One bracket design should hold a standard hobby servo in three places on a small robot: two wheel drives and the camera's pan drive. That makes three a year.

The datum is the line where mounting plane A meets face plane B at right angles, centred on the servo case. For the wheels, A is a deck's underside with M3 screws 8 mm from B, at ±23. For pan, A is an upright strap with M3 screws 28 mm from B, at ±15.

The servo's case, 40.4 x 20 mm, passes through B with its middle 15 mm from A. Its ears span 54.5 mm, with M3 screws at ±24.75, 10 and 20 mm from A. They seat on the inner side for wheels and on the outer side for pan.

Stall torque is 0.54 N m. A wheel adds 5 N upwards 18.5 mm outside B, and 4 N sideways at the floor, 38 mm from A. Stay within 30 mm of A on the face side.

Two planes at right angles make this a folded angle. I cut it by laser from 1.5 mm 5052-H32 aluminium, which folds well at a 1.5 mm inside radius, and paint it black.

The back is 36 mm deep and holds both screw patterns. The face is 27 mm high and the piece is 59 mm long, enough to cover the ears. A 41 mm gap lets the case through with 0.3 mm at each end. It runs 4 mm into the back, so only two tabs, each 9 mm wide, are folded.

The deck and ear holes are 4.2 mm for clinch nuts, because a loose nut is hard to hold beside the servo. The strap holes are plain 3.4 mm.

The ear holes' centres are only 4.25 mm from the gap's edge, 0.55 mm less than the 4.8 mm that M3 clinch nuts usually need. A narrower gap is no cure, as even one with no play would leave only 4.55 mm. So I have the tabs clamped sideways against a 41 mm steel block in the gap while the nuts go in. Without it, they can bulge the edge into the case's 0.3 mm of play.

The tabs are weakest at the first ear holes, with 4.8 mm left in each. The wheel loads add up to about 208 N mm there, or 58 MPa, against a yield of roughly 190 MPa.

CAD program (build123d, mm):

```python
"""Servo bracket. The back lies on z = 0, the two tabs for the servo's ears on x = 0."""

from build123d import *

UP = (Align.CENTER, Align.CENTER, Align.MIN)
SIDES = (-1, 1)  # either side of a middle line
SHEET = 1.5
BEND_R = 1.5
M3_HOLE = 3.4
CLINCH_HOLE = 4.2  # for M3 clinch nuts
SERVO_L = 40.4
SERVO_OFFSET = 10.1  # from the middle of the case to the output
EAR_PITCH = (49.5, 10)
BRACKET_L, BRACKET_BACK, BRACKET_FACE = 59, 36, 27
BRACKET_DROP = 15  # from its back to the servo's middle
BRACKET_GAP = SERVO_L + 0.6  # a steel block fills it while the ears' clinch nuts are pressed in
BRACKET_RELIEF, BRACKET_CORNER_R = 4, 2
DECK_BOLT_IN, DECK_BOLT_PITCH = 8, 46
STRAP_BOLT_IN, STRAP_BOLT_PITCH = 28, 30
EAR_HOLES = [(-SERVO_OFFSET + a * EAR_PITCH[0] / 2, b * EAR_PITCH[1] / 2) for a in SIDES for b in SIDES]


def rounded(corners):
    """An outline through (x, y, radius) corners."""
    with BuildSketch() as outline:
        Polygon(*[c[:2] for c in corners], align=None)
        for x, y, r in corners:
            if r:
                fillet(outline.vertices().sort_by_distance((x, y, 0))[0], r)
    return outline.sketch


def drilled(points, d):
    with BuildSketch() as holes:
        with Locations(*points):
            Circle(d / 2)
    return holes.sketch


def angle(along, up):
    """The section of a bent angle: its outer faces lie on the two axes."""
    return rounded([(0, 0, BEND_R + SHEET), (along, 0, 0), (along, SHEET, 0), (SHEET, SHEET, BEND_R), (SHEET, up, 0), (0, up, 0)])


BRACKET_DECK_HOLES = [(DECK_BOLT_IN, s * DECK_BOLT_PITCH / 2) for s in SIDES]
BRACKET_STRAP_HOLES = [(STRAP_BOLT_IN, s * STRAP_BOLT_PITCH / 2) for s in SIDES]
BRACKET_FACE_HOLES = [(x + SERVO_OFFSET, BRACKET_DROP + y) for x, y in EAR_HOLES]

with BuildPart() as bracket:
    with BuildSketch(Plane.XZ):
        add(angle(BRACKET_BACK, BRACKET_FACE))
    extrude(amount=BRACKET_L / 2, both=True)
    Box(2 * BRACKET_RELIEF, BRACKET_GAP, BRACKET_FACE, align=UP, mode=Mode.SUBTRACT)
    fillet(bracket.edges().filter_by(Axis.Z).group_by(Axis.X)[-1] + bracket.edges().filter_by(Axis.X).group_by(Axis.Z)[-1], BRACKET_CORNER_R)
    extrude(drilled(BRACKET_DECK_HOLES, CLINCH_HOLE) + drilled(BRACKET_STRAP_HOLES, M3_HOLE), amount=SHEET, mode=Mode.SUBTRACT)
    extrude(Plane.YZ * drilled(BRACKET_FACE_HOLES, CLINCH_HOLE), amount=SHEET, mode=Mode.SUBTRACT)

result = bracket.part
```
